In a telescopic height rod, this piece closes the top of one square tube, guides the next tube through it and turns the cord that lifts that tube. Datum: mast axis, top of the tube; Y toward the cabinet.

- Its tube: 48 outside, 44 inside. The sliding tube: 35 outside, plus 0.1 of paint on each face.
- The lifting cord, 1 mm thick, comes up outside at X 10, Y 28.75, passes over a brass sheave (11 across, 3.6 wide, 3 mm pin, 10 mm grip and a 2 mm tail toward -X for its clip) and goes down inside at Y 19.75. It pulls with 8 N and must never jump off.
- A second cord comes down at X 0, Y 21.25 and ends here, pulling under 5 N.
- At full height a ring on the sliding tube stops against this piece, 20 mm below the datum.
- With the rod lowered, the next collar sits 25 mm above the datum.

Outdoors; 50 a year.

Guide, pulley block and cord anchor fit in one piece if it is printed. PA12 powder printing needs no tool, and the nylon slides well on a painted tube.

A plug 43.4 mm square and 20 deep is glued into the tube, with 0.3 mm for glue on each side. A 3 mm lip rests on the tube's end. The sliding tube passes a 35.6 mm square hole, so it has 0.2 mm of play a side over its paint. The plug's foot is also the stop for the ring.

The sheave runs in a 4 mm slot, its pin 10 mm above the datum. A bridge closes the slot 0.4 mm over the sheave. The 1 mm cord cannot pass that gap, so it stays in its groove even when slack. The bridge's top is at 17.5 mm, 7.5 below the next collar.

The second cord is tied to a small eye with a 2 mm hole. An eye centred on the cord would end at X 3 and touch the tail of the sheave's pin, and a print slightly oversize would keep the pin from going home. That end is therefore cut back 1 mm, to X 2.

The weak spot is the 2 mm cord hole through the plug: only 0.95 mm of wall is left on each side. The cord passes there and does not pull on it.

The model, in CadQuery:

```python
"""First collar."""

import cadquery as cq

MAST_W = (60, 48, 35, 18)
MAST_WALLS = (2, 2, 2, 1.5)
COLLAR_L = 20
COLLAR_LIP = 3
SLIDE_PLAY = 0.6
GLUE_GAP = 0.6
PLUG_CORNER = 1
SHEAVE_D = 11
SHEAVE_PITCH_D = 9
SHEAVE_W = 3.6
SHEAVE_RISE = 10
SHEAVE_XS = {1: 10, 2: 0}
SHEAVE_PIN_L = 10
SHEAVE_PIN_HOLE = 3.2
KEEPER_GAP = 0.4
KEEPER_T = 1.6
CORD_HOLE = 2
EYE = (6, 4.5, 7)
EYE_CUT = 1  # off the eye's end, to clear the tail of the sheave's pin
CORD_YS = {k: (MAST_W[k] / 2 - MAST_WALLS[k] + MAST_W[k + 1] / 2) / 2 for k in (1, 2)}


def block(xs, ys, zs):
    size = [b - a for a, b in (xs, ys, zs)]
    return cq.Workplane("XY", origin=(xs[0], ys[0], zs[0])).box(*size, centered=False)


def hole(d, start, plane, depth):
    return cq.Workplane(plane, origin=start).circle(d / 2).extrude(depth)


def around(middle, size):
    return (middle - size / 2, middle + size / 2)


def mast_bore(k):
    return MAST_W[k] - 2 * MAST_WALLS[k]


def sheave_y(k):
    return CORD_YS[k] + SHEAVE_PITCH_D / 2


def tube_plug(k, z0, z1):
    """Glued into tube k, and clear of its corners."""
    side = around(0, mast_bore(k) - GLUE_GAP)
    return block(side, side, (z0, z1)).edges("|Z").chamfer(PLUG_CORNER)


k = 1

collar = (
    cq.Workplane("XY")
    .rect(MAST_W[k], MAST_W[k])
    .extrude(COLLAR_LIP)
    .union(tube_plug(k, -COLLAR_L, 0))
    .cut(cq.Workplane("XY").box(MAST_W[k + 1] + SLIDE_PLAY, MAST_W[k + 1] + SLIDE_PLAY, 3 * COLLAR_L))
)

x, y, keeper = SHEAVE_XS[k], sheave_y(k), SHEAVE_RISE + SHEAVE_D / 2 + KEEPER_GAP
collar = (
    collar.union(block(around(x, SHEAVE_PIN_L), around(y, SHEAVE_D), (0, keeper + KEEPER_T)))
    .cut(block(around(x, SHEAVE_W + 0.4), around(y, SHEAVE_D), (COLLAR_LIP, keeper)))
    .cut(block(around(x, SHEAVE_W + 0.4), (y + 2, y + SHEAVE_D), (0, COLLAR_LIP)))
    .cut(hole(SHEAVE_PIN_HOLE, (x - SHEAVE_PIN_L / 2, y, SHEAVE_RISE), "YZ", SHEAVE_PIN_L))
    .cut(hole(CORD_HOLE, (x, CORD_YS[k], -COLLAR_L), "XY", COLLAR_L + COLLAR_LIP))
)

x, y = SHEAVE_XS[2], (MAST_W[k] - EYE[1]) / 2
collar = collar.union(
    block((x - EYE[0] / 2, x + EYE[0] / 2 - EYE_CUT), around(y, EYE[1]), (COLLAR_LIP, COLLAR_LIP + EYE[2]))
).cut(hole(CORD_HOLE, (x - EYE[0] / 2, y, COLLAR_LIP + EYE[2] / 2), "YZ", EYE[0]))

result = collar
```
